This tube joins the two ends of a servo motor, holds its stator and sheds its heat. Measure from its front end; angles run anticlockwise from the right, seen from the rear.

- Collar spigot, 71.95 mm, enters 5.5 at the front; carrier, 71.95, enters 6 at the rear end, 185.
- Stator: 70.10 +0.019/0, 116 long, from 27. It must hold 9 N m at 120 °C.
- Four 3 mm tie rods in 4 mm tubes, on a 65 circle at 40, 140, 220 and 320°.
- Two connector bases on top at 171, 28.5 apart, each 25.5 square with M3 screws on a 20 square. Leads rise through 14 mm sleeves.
- 3 mm dowel, 4 deep in the front end at x -23.5, y 34.
- 2 mm pins at 280°, at 29 and 180.5, locate stator and carrier.
- Four M6 screws hold the flange, on a 100 circle at 45, 135, 225 and 315°. Their 10 mm heads lie beside the tube, from 0 to 6; keep their driver's way free.

We need 1,200 a year.

The section hardly changes along the length, so an extruded profile in aluminium 6063-T6 gives most of the shape, and only seats and holes are cut.

Outside it is 77 round, with a flat 57 wide. After its 1.5 edge radii that leaves 54, just what two bases need side by side. The flat's side stays 1.9 clear of the M6 heads.

The stator's bore is 70, about 0.1 tight. At 120 °C aluminium outgrows steel by 70 × 11e-6 × 100 = 0.08, so a little grip remains if the bore is held to JS7, ±0.015: at worst 0.085 − 0.077 = 0.008. That presses with 0.6 MPa, which at a friction of 0.15 holds about 75 N m. An H7 bore could let go. The wall there is 3.5. Behind the stack the bore stays at 69 as extruded, which leaves a shoulder to seat the stator from the front. Four flutes give the rods' rear tubes room in this narrower part.

Both ends are bored to 72 for the spigots. The connectors' inner M3 holes break through the wall, so their screws must seal.

The part in OpenSCAD (millimetres):

```openscad
// Housing. z runs rearward from the motor's mounting face, so the front end is at z = 20.

$fn = 96;
BODY_FN = 360;  // for the body and its bores
EPS = 0.01;

PLATE_T = 10;
COLLAR_T = 10;
LEAD_IN = 0.5;
DRILL_POINT = 0.18;  // of the diameter, at 140 degrees
TAP_RUN = 1.5;  // drilled hole left under a tap
SMALL_D = 3;
SMALL_PITCH = 0.5;
BODY_D = 77;
FLAT_W = 57;
FLAT_H = 39.5;
FLAT_EDGE_R = 1.5;
FLAT_FOOT_R = 3;
HOUSING_AT = PLATE_T + COLLAR_T;
HOUSING_END = 205;
HOUSING_L = HOUSING_END - HOUSING_AT;
PROFILE_BORE = 69;  // as extruded
SEAT_D = 72;  // both ends
SEAT_L = 6;
DOWEL_D = 3;
DOWEL_XY = [-23.5, 34];
DOWEL_DEPTH = 5.5;
DOWEL_SLIP = 0.03;
DOWEL_PRESS = 0.02;
PIN_D = 2;  // two pins through the underside clock the stator and the rear carrier
PIN_L = 6;
PIN_ANGLE = 280;
ROD_CIRCLE = 65;
ROD_ANGLES = [40, 140, 220, 320];  // each behind a stator tooth
FLUTE_D = 4.8;  // room for the tubes in the extruded bore
STATOR_D = 70;
SHEET_T = 0.5;
SHEETS = 232;
STACK_L = SHEET_T * SHEETS;
STACK_AT = 47;
STACK_END = STACK_AT + STACK_L;
STATOR_PIN_AT = STACK_AT + PIN_D;
CARRIER_DISC_AT = HOUSING_END - SEAT_L;
CARRIER_PIN_AT = CARRIER_DISC_AT + 1.5;
PLUG_AT = 191;
PLUG_SPACING = 28.5;
PLUG_HOLE_D = 14;  // through the housing
BASE_PITCH = 20;
BASE_HOLES = [for (x = [-1, 1], y = [-1, 1]) [x * BASE_PITCH / 2, y * BASE_PITCH / 2]];
BASE_TAP_DEPTH = 4.5;
PLUG_X = [PLUG_SPACING / 2, -PLUG_SPACING / 2];  // power, signal

DOWEL_HOLE_D = DOWEL_D + DOWEL_SLIP;
PIN_HOLE_D = PIN_D - DOWEL_PRESS;
PIN_STATIONS = [STATOR_PIN_AT, CARRIER_PIN_AT];
HOUSING_FRONT = [
    [SEAT_D + 2 * LEAD_IN, HOUSING_AT],
    [SEAT_D, HOUSING_AT + LEAD_IN],
    [SEAT_D, HOUSING_AT + SEAT_L],
    [STATOR_D + 2 * LEAD_IN, HOUSING_AT + SEAT_L],
    [STATOR_D, HOUSING_AT + SEAT_L + LEAD_IN],
    [STATOR_D, STACK_END]
];
HOUSING_REAR = [
    [SEAT_D + 2 * LEAD_IN, HOUSING_END],
    [SEAT_D, HOUSING_END - LEAD_IN],
    [SEAT_D, CARRIER_DISC_AT]
];

// The solid between (diameter, z) points, revolved about z.
module revolved(outline) {
    rotate_extrude()
        polygon([for (p = outline) [p[0] / 2, p[1]]]);
}

// A drilled hole from z = 0 down, with the drill's point; thread: [diameter, depth] of a tap in it.
module blind_hole(diameter, depth, thread = []) {
    mouth = len(thread) > 0
        ? [[thread[0], EPS], [thread[0], -thread[1]], [diameter, -thread[1]]]
        : [[diameter, EPS]];
    revolved(concat(
        [[0, EPS]],
        mouth,
        [[diameter, -depth], [0, -depth - DRILL_POINT * diameter]]
    ));
}

module housing_profile() {
    difference() {
        offset(r = -FLAT_FOOT_R) offset(delta = FLAT_FOOT_R) union() {
            circle(d = BODY_D, $fn = BODY_FN);
            offset(r = FLAT_EDGE_R) offset(delta = -FLAT_EDGE_R)
                translate([-FLAT_W / 2, 0])
                    square([FLAT_W, FLAT_H]);
        }
        circle(d = PROFILE_BORE, $fn = BODY_FN);
        for (a = ROD_ANGLES)
            rotate(a)
                translate([ROD_CIRCLE / 2, 0])
                    circle(d = FLUTE_D);
    }
}

// From z = 0 down, with a lead-in at the mouth.
module plug_hole() {
    translate([0, 0, -FLAT_H / 2])
        cylinder(d = PLUG_HOLE_D, h = FLAT_H / 2 + EPS);
    translate([0, 0, -LEAD_IN])
        cylinder(r1 = PLUG_HOLE_D / 2, r2 = PLUG_HOLE_D / 2 + LEAD_IN + EPS, h = LEAD_IN + EPS);
}

module housing() {
    difference() {
        translate([0, 0, HOUSING_AT])
            linear_extrude(height = HOUSING_L)
                housing_profile();

        revolved(concat(
            [[0, HOUSING_AT - EPS], [SEAT_D + 2 * LEAD_IN, HOUSING_AT - EPS]],
            HOUSING_FRONT,
            [[0, STACK_END]]
        ), $fn = BODY_FN);
        revolved(concat(
            [[0, HOUSING_END + EPS], [SEAT_D + 2 * LEAD_IN, HOUSING_END + EPS]],
            HOUSING_REAR,
            [[0, CARRIER_DISC_AT]]
        ), $fn = BODY_FN);

        for (x = PLUG_X)
            translate([x, FLAT_H, PLUG_AT])
                rotate([-90, 0, 0]) {
                    plug_hole();
                    for (p = BASE_HOLES)
                        translate(p)
                            blind_hole(SMALL_D - SMALL_PITCH, BASE_TAP_DEPTH + TAP_RUN, [SMALL_D, BASE_TAP_DEPTH]);
                }

        translate([DOWEL_XY[0], DOWEL_XY[1], HOUSING_AT])
            rotate([180, 0, 0])
                blind_hole(DOWEL_HOLE_D, DOWEL_DEPTH);

        for (z = PIN_STATIONS)
            rotate(PIN_ANGLE)
                translate([BODY_D / 2 - PIN_L, 0, z])
                    rotate([0, 90, 0])
                        cylinder(d = PIN_HOLE_D, h = PIN_L + EPS);
    }
}

housing();
```
